A leg brace is pressed onto a robot's tool head and must stay on until a button is pushed. This piece is the moving catch. Origin on the pin's axis, y toward the button.

- Pin: 19.85 mm diameter with a cone tip and a groove of 13 mm diameter, 5.6 mm wide. Pressing the pin in must open the catch by itself.
- Slot in the head: 30.2 mm wide, 5.2 mm deep, closed at y -33, covered by a plate with a 20 mm hole.
- Spring: 4.5 mm outside, 16 mm long when latched, between the slot's end and this piece. It pushes toward the button.
- Stroke 4 mm, limited by a fixed 3 mm dowel at y 19.
- Button: held by one M3 screw at y 31.5, with room for this piece from y 27 to 35.7. Nothing may stand above the slot.
- Pull on the pin: 300 N. Disinfectant wipes.
- 40 a year.

One flat plate does the whole job: catch, spring seat, stop and button carrier. It is milled from 5 mm stainless 304, which leaves 0.2 mm of play in the slot and stands the wipes.

The pin passes through a 21.2 mm hole set 3.7 mm toward the button. At rest the hole's far edge lies 6.9 mm from the axis, 0.4 mm clear of the groove's floor and 3 mm under the pin's shoulder. Pushed 4 mm, the hole clears the pin all round. The cone needs only those 3 mm to open it.

The edge catches round about half the pin, so 300 N shears roughly 31 x 5 mm of steel at 2 MPa.

The tail has a notch 6 mm deep that keeps the spring in line. A short slot round the dowel sets both ends of the stroke. The tongue lies on the button and narrows to 16 mm, and its screw is countersunk below the face. The two inner corners at the tongue's root have a radius of 1.6 mm, like the notch's, because an end mill can't cut sharp ones from the face; the button leaves room for it.

The model, in FreeCAD:

```python
"""Latch slide."""

import FreeCAD as App
import Part
from FreeCAD import Vector

CLEAR = {3: 3.4, 4: 4.5, 5: 5.5, 6: 6.6, 8: 9, 10: 11, 12: 13.5}
SUNK_HEAD = 2.24  # ISO 10642, times the thread


def half_section(points):
    """A turned outline of (diameter, z) corners."""
    corners = [Vector(diameter / 2, 0, z) for diameter, z in points]
    return Part.Face(Part.makePolygon(corners + corners[:1]))


def countersink(thread, depth, below=0.0):
    """A clearance hole for an ISO 10642 screw whose head lies so far below the face."""
    mouth = SUNK_HEAD * thread / 2 + below
    cutter = half_section([(0, 0.2), (2 * mouth + 0.4, 0.2), (CLEAR[thread], CLEAR[thread] / 2 - mouth), (CLEAR[thread], -depth), (0, -depth)])
    return cutter.revolve(Vector(0, 0, 0), Vector(0, 0, 1), 360)


HEAD_END = 72
PIN_D = 20
LATCH_W = 30
LATCH_T = 5
LATCH_THROW = 4
LATCH_TAIL = -23
LATCH_SLOT_END = -33
LATCH_STOP = (0, 19)
LATCH_SPRING = {"outer": 4.5, "wire": 0.6, "coils": 10, "free": 21, "fitted": 16}
BUTTON_W = 22
BUTTON_BACK = 27
BUTTON_SCREW = (0, 31.5)


def upright_edges(shape):
    return [e for e in shape.Edges if e.BoundBox.ZLength > LATCH_T / 2]


def rounded_plate(width, y_min, y_max, radius):
    """A plate of the slide's thickness, centred on x, with rounded corners."""
    plate = Part.makeBox(width, y_max - y_min, LATCH_T, Vector(-width / 2, y_min, HEAD_END - LATCH_T))
    return plate.makeFillet(radius, upright_edges(plate))


def upright_slot(x, y, spacing, width):
    """A slot along y through the slide, with its middle at x, y."""
    r = width / 2
    low, high = y - spacing / 2, y + spacing / 2
    z = HEAD_END - LATCH_T
    outline = Part.Wire([
        Part.LineSegment(Vector(x + r, low, z), Vector(x + r, high, z)).toShape(),
        Part.Arc(Vector(x + r, high, z), Vector(x, high + r, z), Vector(x - r, high, z)).toShape(),
        Part.LineSegment(Vector(x - r, high, z), Vector(x - r, low, z)).toShape(),
        Part.Arc(Vector(x - r, low, z), Vector(x, low - r, z), Vector(x + r, low, z)).toShape(),
    ])
    return Part.Face(outline).extrude(Vector(0, 0, LATCH_T))


def make_latch_slide():
    """Its spring draws the far edge of the big hole into the pin's groove; the pin's cone pushes it aside."""
    slide = rounded_plate(LATCH_W, LATCH_TAIL, BUTTON_BACK, 2)
    slide = slide.fuse(rounded_plate(BUTTON_W - 6, LATCH_TAIL, 35.5, 2)).removeSplitter()
    root = [e for e in upright_edges(slide) if abs(e.CenterOfMass.y - BUTTON_BACK) < 0.1 and abs(e.CenterOfMass.x) < BUTTON_W / 2]
    slide = slide.makeFillet(1.6, root)  # the tongue's root, for an end mill

    spring_slot = LATCH_SLOT_END + LATCH_SPRING["fitted"] - LATCH_TAIL
    slide = slide.cut(rounded_plate(LATCH_SPRING["outer"] + 0.7, LATCH_TAIL - spring_slot, LATCH_TAIL + spring_slot, 1.6))
    slide = slide.cut(Part.makeCylinder(PIN_D / 2 + 0.6, LATCH_T, Vector(0, LATCH_THROW - 0.3, HEAD_END - LATCH_T)))
    slide = slide.cut(upright_slot(LATCH_STOP[0], LATCH_STOP[1] + LATCH_THROW / 2, LATCH_THROW - 0.4, 3.4))
    slide = slide.cut(countersink(3, LATCH_T, 0.2).translated(Vector(*BUTTON_SCREW, HEAD_END)))
    return slide.removeSplitter()


result = make_latch_slide()
Part.show(result)
```
